This body closes the inboard end of a hydraulic travel motor and holds its valves and hose ports. Datum: the joint face on the shaft axis, z away from the motor.

- Two kidney openings at ±X, 11 mm wide on a 50 mm radius, 128° between the centres of their round ends, feed the motor.
- A 62 mm bearing ring sits 13.5 mm deep in the face; a 5 mm dowel at (0, 58.5) keys the valve plate.
- Housing oil ways meet the face at (0, −115) for the brake and (0, 115) for the tilt piston.
- The housing has ten M14 threads on a 114 mm radius, at 18.5°, 51.5°, 98.5°, 135° and 161.5° to either side of −Y, and two 10 mm dowels at (±110.1, −29.5) that stand 8 mm proud.
- It holds a 30 mm spool, 144 mm long, travelling ±8 mm between M36 × 1.5 caps; a 12 mm speed spool; and two M30 × 1.5 relief cartridges.
- Hose ports to ISO 1179: G3/4 twice, G1/2, G1/4.

Pressure surges to 34 MPa; brake and motor push the body off with 314 kN. It must pass a 300 mm bore and stay within 112 mm of the face. We need 1,500 a year.

So many crossing passages call for a casting: ductile iron, sand-cast over a core that forms the hollow behind the bearing and the galleries behind the kidneys. The other ways are drilled, and the slanted ones start on spot faces so that the drill doesn't wander. The side bosses run down to the base with 3° of draft or more, so the pattern draws.

The spool lies across the body, 51 mm above the face. Its 37 mm galleries sit in a barrel of 28 mm radius, which leaves 9.5 mm of wall. As a thick tube that sees 34 × (28² + 18.5²)/(28² − 18.5²) = 87 MPa. Corners where passages meet see far more, so a pressure-pulse test must settle the life.

The base is 255 mm across and takes ten M14 screws, at 31 kN each. The body stands 94 mm high. The joint face is ground and the spool bore honed; the main and drain ports are spot-faced to the wide ISO diameters, 42 and 34 mm. Their bosses leave less flat than that, 40 and 29 mm across, so the drain ports suit only studs for the narrow seat, 28 mm.

CAD program (CadQuery, mm):

```python
"""Valve body."""

from math import cos, radians, sin, tan
import cadquery as cq

M8F = (8, 1)
M30F = (30, 1.5)
M36F = (36, 1.5)
G14, G38, G12, G34 = (13.16, 1.337), (16.66, 1.337), (20.96, 1.814), (26.44, 1.814)
STOCK, DRAFT = 3, 3  # on castings: machining stock, and the draft of bosses
LEAD_IN, LEAD_ANGLE = 1.2, 30  # at the mouths of the bores that take the relief cartridges' nose seals
M14_HOLE = 15
M14_SEAT = 24
DOWEL = (10, 20)
DOWEL_DEEP = 12
VALVE_DOWEL = (5, 10)
DOWEL_SEAT, DOWEL_SLOT = (DOWEL[0] + 0.03, DOWEL[1] - DOWEL_DEEP + 1), 12  # the valve body slips over its dowels with a hole, and a slot that points at it
JOINT_Z = 376
OIL_WAY_R = 115
PISTON_R = 50
KIDNEY_R = PISTON_R
KIDNEY_W = 11
KIDNEY_ARC = 128
VALVE_DOWEL_R = 58.5
REAR_BEARING, REAR_Z, SHAFT_FLOAT = (30, 62, 16), 373, 0.5  # the shaft's end float between its two bearings
REAR_SEAT = REAR_BEARING[1] - 0.02
BASE_R, BASE_H, BODY_SCREW_R, BODY_SCREW_Z = 127.5, 15, 114, 8
BODY_SCREW_ANGLES = [-90 + s * a for a in (18.5, 51.5, 98.5, 135, 161.5) for s in (-1, 1)]
SPOOL_Y, SPOOL_Z, CAP_X, PORT_X, PORT_Y, TOWER_Y, TOWER_H, PILOT_Z, TOP_PLUG_Y = -28, 51, 97, 46, -80, -82, 92, 78, 20
PILOT_FLAT, PILOT_FLAT_Z = (36, 80, 11), SPOOL_Z - 13  # the cut across the pilot boss: width, length, corner radius; and the step where it ends
RELIEF_X, RELIEF_Y, RELIEF_Z, RELIEF_NOSE, GAUGE_OUT = 44, 68, 53, 16, 27
GAUGES = {-1: (36, 30), 1: (22, 20)}  # y and tilt of the gauge port on each side, staggered so that their ways cross
DRAIN_AT, DRAIN_TILT, TAPPING_Y, TAPPING_Z = (108, 45, 30), 20, -62, 80
SPOOL_D = 30
SPOOL_END = 72
GALLERY_D = 37
GALLERIES = ((19, 37), (42, 58))
CHECK_HEAD = 2
WASHER_X = SPOOL_END + CHECK_HEAD
SPEED_Z = 74
SPEED_D = 12
SPEED_FRONT = -14
SPEED_REAR = 92


def polar(r, angle, z=0):
    return cq.Vector(r * cos(radians(angle)), r * sin(radians(angle)), z)


def core_d(thread):
    return round((thread[0] - thread[1]) * 20) / 20


def tapped(thread, depth, drilled):
    return [(thread[0], depth), (core_d(thread), drilled)]


def holes(at, along, *steps, air=0, point=0):
    """Tools for stepped holes at a point or a list of points; steps are (diameter, depth), and air is how far outside they begin."""
    z = -air
    outline = [(0, z)]
    for d, to in sorted(steps, reverse=True):
        outline += [(d / 2, z), (d / 2, to)]
        z = to
    outline.append((0, z + point * outline[-1][0]))
    tool = cq.Workplane("XZ").polyline(outline).close().revolve(360, (0, 0, 0), (0, 1, 0)).val()
    return [tool.moved(cq.Location(cq.Plane(p, normal=along))) for p in (at if isinstance(at, list) else [at])]


def drill(part, tools):
    """Cuts a list of tools from the part."""
    return part.cut(cq.Workplane().newObject(tools))


def oil_way(start, end, d):
    way = cq.Vector(end) - cq.Vector(start)
    return cq.Vector(start), way.normalized(), (d, way.Length)


def oil_ways(ways):
    """Holes that end in the point of a twist drill."""
    return [tool for way in ways for tool in holes(*way, air=6, point=tan(radians(31)))]


def kidneys(width, arc, angles, z, height):
    inner, outer = KIDNEY_R - width / 2, KIDNEY_R + width / 2
    sketch = cq.Workplane("XY", origin=(0, 0, z))
    for a in angles:
        a0, a1 = a - arc / 2, a + arc / 2
        start = polar(outer, a0)
        sketch = (
            sketch.moveTo(start.x, start.y)
            .threePointArc(polar(outer, a), polar(outer, a1))
            .threePointArc(polar(KIDNEY_R, a1) + polar(width / 2, a1 + 90), polar(inner, a1))
            .threePointArc(polar(inner, a), polar(inner, a0))
            .threePointArc(polar(KIDNEY_R, a0) + polar(width / 2, a0 - 90), start)
            .close()
        )
    return sketch.extrude(height)


UP, DOWN = (0, 0, 1), (0, 0, -1)
BODY_SCREW_AT = [polar(BODY_SCREW_R, a) for a in BODY_SCREW_ANGLES]
BODY_DOWEL_AT = [polar(BODY_SCREW_R, a) for a in (-15, 195)]


def lifted(points, z):
    return [cq.Vector(p.x, p.y, z) for p in points]


def outward(tilt, side=1):
    return cq.Vector(side * cos(radians(tilt)), 0, sin(radians(tilt)))


def boss(at, heading, radius, length, flat=0, tilt=0, edge=3, lean=DRAFT):
    """A round-topped boss that runs down to the base; `at` is the middle of its end face, which looks along heading."""
    at = cq.Vector(at)
    t, drop, past = radians(lean), at.z + 40, 0 if tilt else 10
    side = (flat + radius * cos(t), radius * sin(t))
    foot = side[0] + (drop + side[1]) * tan(t)
    middle = radians(45 + lean / 2)
    shoulder = (flat + radius * cos(middle), radius * sin(middle))
    profile = (
        cq.Workplane(cq.Plane(outward(tilt) * past, (0, 1, 0), outward(tilt)))
        .moveTo(-foot, -drop)
        .lineTo(foot, -drop)
        .lineTo(*side)
        .threePointArc(shoulder, (flat, radius))
    )
    if flat:
        profile = profile.lineTo(-flat, radius)
    part = profile.threePointArc((-shoulder[0], shoulder[1]), (-side[0], side[1])).close().extrude(-length - past)
    front = cq.Plane(outward(DRAFT) * (radius * sin(radians(tilt))), (0, 1, 0), outward(DRAFT))
    part = part.cut(cq.Workplane(front).rect(600, 600).extrude(100))
    part = part.cut(cq.Workplane("XY", origin=(0, 0, 5 - at.z)).rect(600, 600).extrude(-200))
    if edge:
        part = part.faces(">X").edges("not <Z").fillet(edge)
    return part.val().moved(cq.Location(at, cq.Vector(0, 0, 1), heading))


def stud(x, y, radius, foot, top):
    """An upright round boss."""
    cone = cq.Solid.makeCone(radius + (top - foot) * tan(radians(5)), radius, top - foot, cq.Vector(x, y, foot))
    return cq.Workplane(obj=cone).edges(">Z").fillet(1.5).val()


def pair(shape):
    return [shape, shape.mirror("YZ")]


def gauge_at(side, out=GAUGE_OUT):
    y, tilt = GAUGES[side]
    return cq.Vector(side * RELIEF_X, y, RELIEF_Z) + outward(tilt, side) * out


def pier(width, depth, y, corner, foot):
    """An upright block with a flat top."""
    top = cq.Sketch().rect(width, depth).vertices().fillet(corner)
    plane = cq.Plane((0, y, TOWER_H), (1, 0, 0), DOWN)
    return cq.Workplane(plane).placeSketch(top).extrude(TOWER_H - foot, taper=-DRAFT).val()


def new_edges(body, before):
    """The edges where the shapes of a union meet."""
    old = [edge for shape in before for edge in shape.Edges()]
    return cq.Compound.makeCompound(body.Edges()).cut(*old).Edges()


def body_casting():
    barrel = pair(boss((CAP_X + STOCK, SPOOL_Y, SPOOL_Z), 0, 28, CAP_X + STOCK))  # spool barrel
    features = [  # each with the radius that blends it in
        ([boss((0, RELIEF_Y + 3, 50.5), 90, 27, RELIEF_Y + 3 - SPOOL_Y, flat=40, edge=4)], 5),  # relief valve block
        ([pier(50, 38, -46, 6, 5)], 5),  # tower
        ([boss((0, s * (BASE_R + 16), 28), s * 90, 6, 85, flat=9, edge=0, lean=10) for s in (-1, 1)], 4),  # lugs over the oil ways
        ([boss((0, SPEED_REAR + 2, SPEED_Z), 90, 13, 74)], 3),  # speed valve barrel
        (pair(boss(cq.Vector(DRAIN_AT) + outward(DRAIN_TILT) * 2, 0, 14.5, 60, tilt=DRAIN_TILT, edge=0)), 5),  # drain ports
        (pair(boss((PORT_X, PORT_Y - 2, SPOOL_Z), -90, 20, 50)), 3),  # main ports
        ([boss((0, TOWER_Y - 2, PILOT_Z), -90, 13, 30, edge=1.5)], 3),  # pilot ports
        ([stud(0, TOP_PLUG_Y, 15, 60, TOWER_H + 2)], 3),
        ([pier(18, 55, -8, 3, 60)], 3),
        (pair(stud(PORT_X + 1, TAPPING_Y, 11.5, 55, TAPPING_Z)), 2),
        (pair(stud(70, SPOOL_Y, 9, 65, TAPPING_Z + 1)), 2),
        ([cq.Solid.makeCone(BASE_R + 12, BASE_R + 11.5, BASE_H + STOCK, cq.Vector(0, 0, -STOCK))], 3),  # base
        *(([boss(gauge_at(s, GAUGE_OUT + 2) - cq.Vector(0, flat, 0), 90 - 90 * s, 13.5, 28, flat, GAUGES[s][1], edge=0)], 4) for s, flat in ((-1, 0), (1, 10)))]  # gauge ports
    body = barrel[0].fuse(barrel[1]).clean()
    for shapes, radius in features:
        before = [body, *shapes]
        body = body.fuse(*shapes).clean()
        heights = [(edge, edge.positionAt(0.5).z) for edge in new_edges(body, before)]
        body = body.fillet(radius, [edge for edge, z in heights if z > 6 and abs(z - TOWER_H) > 0.01]).clean()
    return body.intersect(cq.Solid.makeCone(BASE_R + STOCK, BASE_R + 1, 110, cq.Vector(0, 0, -STOCK))).clean()


def both_sides(at, along, *rest):
    return [(cq.Vector(s * at[0], at[1], at[2]), cq.Vector(s * along[0], along[1], along[2]), *rest) for s in (-1, 1)]


PORTS = {"main": both_sides((PORT_X, PORT_Y, SPOOL_Z), (0, 1, 0), 42, G34, 20, 23, []),
         "pilot": [(cq.Vector(0, TOWER_Y, PILOT_Z), cq.Vector(0, 1, 0), 0, G14, 15, 18, [])],
         "brake": [(cq.Vector(0, TOWER_Y, SPOOL_Z), cq.Vector(0, 1, 0), 0, G14, 15, 29, [])],
         "top": [(cq.Vector(0, TOP_PLUG_Y, TOWER_H - 1), cq.Vector(DOWN), 19, M8F, 10, TOWER_H - 1 - SPOOL_Z, [])],
         "tapping": [(cq.Vector(PORT_X + 1, TAPPING_Y, TAPPING_Z), cq.Vector(DOWN), 0, M8F, 10, 22, [])],
         "gauge": [(gauge_at(s), -outward(tilt, s), 23, G14, 15, 20, []) for s, (_, tilt) in GAUGES.items()],
         "drain": both_sides(DRAIN_AT, (-outward(DRAIN_TILT)).toTuple(), 34, G12, 18, 21, []),
         "cap": both_sides((CAP_X, SPOOL_Y, SPOOL_Z), (-1, 0, 0), 49, M36F, 16.5, CAP_X - WASHER_X, [(42.6, 2)]),
         "relief": both_sides((RELIEF_X, RELIEF_Y, RELIEF_Z), (0, -1, 0), 38, M30F, 19, 22, [(24, 53), (RELIEF_NOSE, 71)]),
         "speed": [(cq.Vector(0, SPEED_REAR, SPEED_Z), cq.Vector(0, -1, 0), 23, G38, 15, 18, [(SPEED_D, SPEED_REAR - SPEED_FRONT)])]}
MAIN_WAYS = both_sides((sum(GALLERIES[1]) / 2, PORT_Y, SPOOL_Z), (0, 1, 0), (15, SPOOL_Y - PORT_Y))  # from each main port to its gallery
NOSE_MOUTHS = [at + along * further[0][1] for at, along, *_, further in PORTS["relief"]]  # where the cartridges' seals enter their bores
KIDNEY_WAYS = [oil_way((s * x, y, 0), (s * x, y, z), d) for x, y, z, d in ((28, -41.5, 46, 14), (48.5, 0.5, RELIEF_Z, 10)) for s in (-1, 1)]
DRAIN_WAYS = both_sides((55, DRAIN_AT[1], 0), UP, (12, 14))
SLANTED_WAYS = [oil_way((0, -OIL_WAY_R, 0), (0, -56, 48), 6), oil_way((0, OIL_WAY_R, 0), (0, 37.5, SPEED_Z - 2), 8), oil_way((36, 62, 0), (1, 62, SPEED_Z - 2), 6)]
PORT_WAYS = [oil_way(at + along * drilled, at + along * end, d) for name, d, ends in (
    ("pilot", 8, [SPEED_FRONT - TOWER_Y + 1]), ("brake", 8, [TOP_PLUG_Y - TOWER_Y]), ("drain", 10, [56, 56]), ("gauge", 10, [114, 120]))
    for (at, along, *_, drilled, _), end in zip(PORTS[name], ends)]
KIDNEY_DEEP, KIDNEY_CORE_DEEP, VALVE_DOWEL_DEEP, REAR_DEEP = 10, 28, 7, REAR_Z + SHAFT_FLOAT + REAR_BEARING[2] - JOINT_Z
KIDNEY_SPOTS, SLANTED_SPOTS = ([(at, along, (d + 0.5, deep)) for at, along, (d, _) in ways] for ways, deep in ((KIDNEY_WAYS, KIDNEY_CORE_DEEP + 1.5), (SLANTED_WAYS, 5)))


def body_core():
    """The cored hollow behind the rear bearing, and the galleries behind the kidneys."""
    hollow = cq.Workplane(obj=cq.Solid.makeCone(26, 25, 20 + STOCK, cq.Vector(0, 0, -STOCK))).edges(">Z").fillet(6)
    galleries = kidneys(KIDNEY_W - STOCK, KIDNEY_ARC, (0, 180), -STOCK, STOCK + KIDNEY_CORE_DEEP)
    return hollow.union(galleries.faces(">Z").edges().fillet(2.5))


def dowel_slot():
    at = BODY_DOWEL_AT[1]
    return cq.Workplane("XY", origin=at.toTuple()).slot2D(DOWEL_SLOT, DOWEL_SEAT[0]).extrude(DOWEL_SEAT[1])


def pilot_flat():
    """The milled seat of the pilot and brake ports. It clears a G1/4 stud to ISO 1179 (21.9 across corners) and a bonded seal (20.6)."""
    width, length, corner = PILOT_FLAT
    return (
        cq.Workplane("XZ", origin=(0, TOWER_Y, PILOT_FLAT_Z + length / 2))
        .rect(width, length)
        .extrude(8)
        .edges("|Y")
        .fillet(corner)
    )


part = cq.Workplane(obj=body_casting()).cut(body_core())
part = part.intersect(cq.Workplane("XY").circle(BASE_R).extrude(2 * TOWER_H))
part = part.cut(pilot_flat())
ports = [port for ports in PORTS.values() for port in ports]
part = drill(part, [tool for at, along, seat, *_ in ports if seat for tool in holes(at, -along, (seat, 8))])
part = drill(part, [tool for at, along, _, thread, depth, drilled, further in ports for tool in holes(at, along, *tapped(thread, depth, drilled), *further)])
part = drill(part, [tool for way in MAIN_WAYS for tool in holes(*way)])
part = drill(part, [tool for spot in KIDNEY_SPOTS + SLANTED_SPOTS for tool in holes(*spot, air=6)])
part = drill(part, [cq.Solid.makeCone(RELIEF_NOSE / 2 + LEAD_IN, RELIEF_NOSE / 2, LEAD_IN / tan(radians(LEAD_ANGLE)), at, cq.Vector(0, -1, 0)) for at in NOSE_MOUTHS])
part = drill(part, holes((-CAP_X, SPOOL_Y, SPOOL_Z), (1, 0, 0), (SPOOL_D, 2 * CAP_X)))
for x0, x1 in GALLERIES:
    part = drill(part, holes([(x0, SPOOL_Y, SPOOL_Z), (-x1, SPOOL_Y, SPOOL_Z)], (1, 0, 0), (GALLERY_D, x1 - x0)))
part = drill(part, oil_ways(KIDNEY_WAYS + DRAIN_WAYS + SLANTED_WAYS + PORT_WAYS))
part = part.cut(kidneys(KIDNEY_W, KIDNEY_ARC, (0, 180), 0, KIDNEY_DEEP))
part = drill(part, holes((0, 0, 0), UP, (REAR_SEAT, REAR_DEEP)))
part = drill(part, holes((0, VALVE_DOWEL_R, 0), UP, (VALVE_DOWEL[0], VALVE_DOWEL_DEEP)))
part = drill(part, holes(BODY_DOWEL_AT[0], UP, DOWEL_SEAT))
part = part.cut(dowel_slot())
part = drill(part, holes(lifted(BODY_SCREW_AT, BODY_SCREW_Z), UP, (M14_SEAT, 14)))
part = drill(part, holes(lifted(BODY_SCREW_AT, BODY_SCREW_Z), DOWN, (M14_HOLE, BODY_SCREW_Z)))

result = part
```
